A mecanum wheel, 127 mm across, has eight barrel rollers set at 45 degrees to the axle. Design the plate that holds one end of all eight. Two identical plates face each other on a hub; a cart uses four, so 240 a year.

Datum: the wheel's axis and the plate's inner face, which lies 31 mm from the wheel's middle plane.
- Hub: spigot 42 mm, four M5 screws on a 56 mm circle, a 4 mm dowel 28 mm from the axis, in line with one roller.
- Roller axes cross the middle plane 49.5 mm from the wheel's axis. Seen from outside, the top roller's near end leans left.
- Each roller is 67 mm long with its bushes, needs 0.6 mm of end play, and turns on a fixed 5.95 mm pin.

Load: 560 N on one roller's end, toward the axis, and 160 N along a pin; in the hardest stop 1.8 times as much. Nothing but rollers may touch the floor.

Each pin needs a face square to it, so the plate has eight tabs bent to 45 degrees. Their inner faces stand 33.8 mm from the roller's middle, half of 67 plus 0.6. The plate is laser cut from 5 mm S355 and folded. Machining it from solid would cut away most of the block.

The neck that carries a tab is 14 mm deep and 5 thick. With the load about 11 mm beyond its root, bending is 560 x 11 / 163 = 38 MPa. Twist, the pin's 160 N and the corner add to that. I put a 4 mm radius in the corner and expect about 160 MPa there, or 290 in the hardest stop, under the steel's 355; both are to be confirmed by test.

The tab reaches 9.5 mm inward from the pin but only 4.5 outward, to keep it off the floor. Pin holes are 6.1 mm. The centre hole is 42.2 mm, and the dowel, in a 4.03 mm hole, lines up the two plates' tabs. The laser holds only about 0.1 mm, so it cuts the dowel hole small, and the hole is then drilled and reamed to size.

The part in build123d (millimetres):

```python
"""Star left."""

import math
from build123d import *

WHEEL_D = 127
ROLLERS = 8
ROLLER_ANGLE = 45
ROLLER_D = 28
ROLLER_L = 66
ROLLER_RING = (WHEEL_D - ROLLER_D) / 2
PRESS = 0.01
BUSH_FLANGE = (11, 0.5)
ROLLER_PLAY = 0.6
STAR_T, STAR_GAP, STAR_RELIEF, STAR_BACK = 5, 62, 4, 65  # radius under each neck, and degrees at which each arm's back rises from it
TAB_IN, TAB_TIP_IN, TAB_R, TAB_HOLE = 9.5, 7, 4.5, 6.1  # the tabs stay 2.7 mm off the floor
TAB_GAP = ROLLER_L + 2 * BUSH_FLANGE[1] + ROLLER_PLAY
HUB_SPIGOT = 42
HUB_PCD = 56
DOWEL_D = 4
DOWEL_AT = (0, HUB_PCD / 2)
DOWEL_HOLE = DOWEL_D + 3 * PRESS
CLEARANCE = {3: 3.4, 4: 4.5, 5: 5.5, 6: 6.6}
ON_FLOOR = (Align.CENTER, Align.CENTER, Align.MIN)
CUT = Mode.SUBTRACT


def barrel(d, start, end, at=((0, 0),), on=Plane.XY, mode=Mode.ADD):
    """Round bosses along the normal of a plane."""
    with Locations(*[on.location * Pos(u, v, min(start, end)) for u, v in at]):
        Cylinder(d / 2, abs(end - start), align=ON_FLOOR, mode=mode)


def bore(d, start, end, at=((0, 0),), on=Plane.XY):
    barrel(d, start, end, at, on, CUT)


def ring(pcd, angles=(45, 135, 225, 315)):
    return [(pcd / 2 * math.cos(math.radians(a)), pcd / 2 * math.sin(math.radians(a))) for a in angles]


def outline(points, on=Plane.XY):
    """A polygon; a third number rounds that corner."""
    if sum(a[0] * b[1] - a[1] * b[0] for a, b in zip(points, [*points[1:], points[0]])) < 0:
        points = points[::-1]
    with BuildSketch(on) as s:
        Polygon(*[p[:2] for p in points], align=None)
        for p in points:
            if len(p) > 2:
                fillet(s.vertices().sort_by_distance((*p[:2], 0))[0], p[2])
    return s.sketch


def folded(points, t, on):
    """Section of sheet t thick along a centre line, bent at an inside radius of t."""
    line = [Vector(*p) for p in points]
    ways = [(b - a).normalized() for a, b in zip(line, line[1:])]
    faces = []
    for side in (1, -1):
        face = []
        for p, a, b in zip(line, [ways[0], *ways], [*ways, ways[-1]]):
            mitre = Vector(-a.Y - b.Y, a.X + b.X) / (1 + a.dot(b))
            q, turn = p + mitre * (side * t / 2), a.cross(b).Z
            face.append((q.X, q.Y, t if turn * side > 0 else 2 * t) if abs(turn) > 1e-6 else (q.X, q.Y))
        faces += face[::side]
    return outline(faces, on)


LEAN = math.radians(ROLLER_ANGLE)
TAB = Plane(origin=(TAB_GAP / 2 * math.sin(LEAN), ROLLER_RING, TAB_GAP / 2 * math.cos(LEAN) - STAR_GAP / 2),
            x_dir=(math.cos(LEAN), 0, -math.sin(LEAN)), z_dir=(math.sin(LEAN), 0, math.cos(LEAN)))
hand = -1

t, back, mitre = STAR_T, math.radians(STAR_BACK), math.tan(LEAN / 2)
knee, leg = TAB.origin.X + TAB.origin.Z / math.tan(LEAN) + t / 2 * mitre, -TAB.origin.Z / math.sin(LEAN) + t / 2 * mitre
root, straight = knee - 1.5 * t * mitre, 1.5 * t * mitre + 1
low, high = ROLLER_RING - TAB_IN, ROLLER_RING + TAB_R
relief = Vector(root, low - STAR_RELIEF)
before = relief.rotate(Axis.Z, 360 / ROLLERS)
heel = before + Vector(math.sin(back), -math.cos(back)) * STAR_RELIEF
shoulder = heel.X + (high - heel.Y) / math.tan(back)
web = outline([(0, 0), (relief.X, relief.Y), (root, high), (shoulder, high, 5), (heel.X, heel.Y), (before.X, before.Y)])
with BuildPart() as tab:
    bend = [(root - 1, t / 2), (knee, t / 2), (knee + straight * math.cos(LEAN), t / 2 - straight * math.sin(LEAN))]
    extrude(folded(bend, t, Plane.XZ.offset(-low)), amount=low - high)
    extrude(outline([(straight - leg, -TAB_IN), (TAB_R, -TAB_TIP_IN, 2), (TAB_R, TAB_R, TAB_R), (straight - leg, TAB_R)], TAB), amount=t)
    bore(TAB_HOLE, 0, t, on=TAB)
with BuildPart() as p:
    with BuildSketch():
        with PolarLocations(0, ROLLERS):
            add(web)
        with PolarLocations(0, ROLLERS), Locations(relief):
            Circle(STAR_RELIEF, mode=CUT)
    extrude(amount=t)
    with PolarLocations(0, ROLLERS):
        add(tab.part)
    bore(HUB_SPIGOT + 0.2, 0, t)
    bore(CLEARANCE[5], 0, t, ring(HUB_PCD))
    bore(DOWEL_HOLE, 0, t, [DOWEL_AT])
    if hand < 0:
        mirror(about=Plane.YZ, mode=Mode.REPLACE)

result = p.part
```
